Inlet closure of a miniature air valve, working at up to 6.2 bar. Take the valve seat's lip as datum, with up as opening.

- Seat: a circular lip, 6.1 mm inside and 6.7 outside.
- Sealing disc: nitrile, 7.2 mm in diameter and 1 thick, carried by this part. The lip sinks 0.1 into it.
- Chamber: 8.5 mm bore, which must guide the part; its straight part ends 5 above the lip, and a drill point continues beyond.
- Closing spring: 4.6 outside, 0.5 wire, five coils in all, centred at the top in the drill point, where it ends 6.2 above the lip.
- A valve stem pushes the disc's centre up by 0.6.
- Closing load: 20 N from the air and about 6 N from the spring.
- Clean, dry air, no lubrication after assembly. Yearly need: 400.

The part slides in its bore with no later lubrication, carries little load and is round all over. Free-machining brass, turned from bar, suits that.

It is 8.3 mm in diameter, so the 8.5 mm bore guides it with 0.2 mm of play. The height is 3.4 mm. With the disc under it, that leaves 0.6 mm to the top of the bore when fully open.

The disc lies in a recess 7.3 mm wide and 0.5 deep, to be bonded there. Half its thickness stands out, so the lip meets only rubber.

The spring decides the pocket on top. Standing on the poppet's upper face it would have 2.4 mm of length, less than its solid 2.5 mm. A pocket 2 mm deep and 5 mm wide gives it 4.4 mm and keeps it central. Between recess and pocket 0.9 mm of brass remains.

The part in OpenSCAD (millimetres):

```openscad
// Poppet, with z = 0 on its lower rim, which stands 0.4 above the seat's lip when shut.

$fn = 96;

poppet_d = 8.3;
poppet_h = 3.4;
poppet_pocket_d = 5;
poppet_pocket = 2;
disc_d = 7.2;
disc_recess = 0.5;
slip = 0.1;
break_edge = 0.3;

r = poppet_d / 2;
recess = (disc_d + slip) / 2;
pocket = poppet_pocket_d / 2;
floor_z = poppet_h - poppet_pocket;

// The outline of a turned piece, from its corners as [radius, height].
module poppet() {
    rotate_extrude()
        polygon([
            [0, disc_recess],
            [recess, disc_recess],
            [recess, 0],
            [r, 0],
            [r, poppet_h - break_edge],
            [r - break_edge, poppet_h],
            [pocket, poppet_h],
            [pocket, floor_z],
            [0, floor_z]
        ]);
}

poppet();
```
